Tools of up to 10 kg are bolted to this flange, the last moving piece of a welding robot. Its tool face follows ISO 9409-1-40-4-M6: pilot 50 h8, recess 25 H7, four M6 threads on a 40 mm circle and a 6 mm dowel. Measured back from that face, a fixed retainer begins at 19.75 mm and holds a lip seal for a 45 mm shaft between 20 and 25 mm. At 27 mm lies the inner ring of a bearing with a 40 mm bore, which the flange must clamp. From the ring's face a hub of 30 mm diameter reaches 4 mm towards the tool. It has six M4 screw holes on a 17 mm circle and two 3 mm dowels on a 20.5 mm circle, which end 10 mm from that face. The peak torque is 34 N m, at 117 rpm; 500 a year.

One piece has to be tool mount, seal track and clamp. C45 suits all three: it holds threads well, and the 45 mm track can be hardened and ground. The rest is turned and drilled.

The disc is 69 mm across and ends 19 mm behind the tool face, which leaves 0.75 mm to the retainer. The track runs from there to the bearing. At the back, a 30 mm recess 4.5 mm deep takes the hub with 0.5 mm to spare, so the flange's end face clamps the ring.

The standard's 25 mm recess, made 10 mm deep, also hides the M4 heads: on a 17 mm circle they reach 24 mm across. Between both recesses stays a web of 12.5 mm.

The two dowel holes are reamed to 2.98 mm through the hub, whose own holes grip the dowels at that size. Then they are opened to 3.03 mm in the flange alone, and the pair stays together. Each dowel then carries its half of the torque.

The model, in CadQuery:

```python
"""Tool flange. Its tool face lies at z = -100 and looks towards -z, so the brief's distances run upward from there."""

import math
import cadquery as cq

WRIST = 100
LEAD = 0.4
SLIP = 0.04
M4_CLEARANCE = 4.5
M6_CORE, M6_PITCH = 5, 1
DOWEL_GRIP, DOWEL_PLAY = 0.02, 0.03  # a dowel's tight hole is reamed this much under, its free hole this much over
BEARING_PROUD = 1
MARK_D, MARK_DEPTH = 2, 0.5  # witness marks on both sides of each joint line up at its zero
WRIST_SEAL_D = 45
RETAINER_T = 8
NOSE = -72
FLANGE_D, FLANGE_PILOT, FLANGE_RECESS, FLANGE_CIRCLE, HUB_CIRCLE = 69, 50, 25, 40, 17  # ISO 9409-1-40-4-M6
J6_DOWEL = 3
J6_DOWEL_CIRCLE = 20.5
DRILL_POINT = math.tan(math.radians(20))
J6_BEARING = NOSE - BEARING_PROUD
RECESS_DEPTH = 10


def drilled(spots, d, depth):
    """Drills with a conical point, sunk from the workplane at each of its points."""
    r = d / 2
    drill = (
        cq.Workplane("XZ")
        .polyline([(0, 0), (r, 0), (r, -depth), (0, -depth - r * DRILL_POINT)])
        .close()
        .revolve(360, (0, 0), (0, 1))
        .val()
    )
    return spots.eachpoint(lambda loc: drill.moved(loc), True)


pilot_r = (FLANGE_PILOT - SLIP / 2) / 2
shoulder = NOSE - RETAINER_T - 1
floor = J6_BEARING - 4.5

# the half section (radius, z)
flange = (
    cq.Workplane("XZ")
    .polyline([
        (pilot_r, -WRIST),
        (pilot_r, 5 - WRIST),
        (FLANGE_D / 2, 5 - WRIST),
        (FLANGE_D / 2, shoulder),
        (WRIST_SEAL_D / 2, shoulder),
        (WRIST_SEAL_D / 2, J6_BEARING),
        (15, J6_BEARING),
        (15, floor),
        (0, floor),
        (0, RECESS_DEPTH - WRIST),
        (FLANGE_RECESS / 2, RECESS_DEPTH - WRIST),
        (FLANGE_RECESS / 2, -WRIST),
    ])
    .close()
    .revolve(360, (0, 0), (0, 1))
)
# a chamfer on each square edge
flange = flange.edges("<Z or >Z").chamfer(LEAD)
flange = flange.edges("%CIRCLE").edges(cq.selectors.RadiusNthSelector(-1)).chamfer(LEAD)

seat = cq.Workplane(cq.Plane((0, 0, -WRIST), (1, 0, 0), (0, 0, -1)))
hub = cq.Workplane(cq.Plane((0, 0, RECESS_DEPTH - WRIST), (1, 0, 0), (0, 0, -1)))
bearing_floor = cq.Workplane("XY", origin=(0, 0, floor))
mark = cq.Workplane(cq.Plane((0, -FLANGE_D / 2, NOSE - RETAINER_T - 4), (1, 0, 0), (0, -1, 0)))

# clearance holes for the hub's M4 screws
flange = flange.cut(drilled(hub.polarArray(HUB_CIRCLE / 2, 30, 360, 6), M4_CLEARANCE, 13.5))

# M6 threads for the tool
flange = flange.cut(drilled(seat.polarArray(FLANGE_CIRCLE / 2, 45, 360, 4), M6_CORE, 12 + 2.5 * M6_PITCH))
flange = flange.cut(seat.polarArray(FLANGE_CIRCLE / 2, 45, 360, 4).circle(6 / 2).extrude(-12))

# dowel holes, drilled 1 deeper than they are reamed
flange = flange.cut(drilled(seat.pushPoints([(FLANGE_CIRCLE / 2, 0)]), 6 - DOWEL_GRIP, 8 + 1))
flange = flange.cut(
    drilled(
        bearing_floor.pushPoints([(J6_DOWEL_CIRCLE / 2, 0), (-J6_DOWEL_CIRCLE / 2, 0)]),
        J6_DOWEL + DOWEL_PLAY,
        6.5 + 1,
    )
)

# zero mark
flange = flange.cut(drilled(mark.pushPoints([(0, 0)]), MARK_D, MARK_DEPTH))

result = flange
```
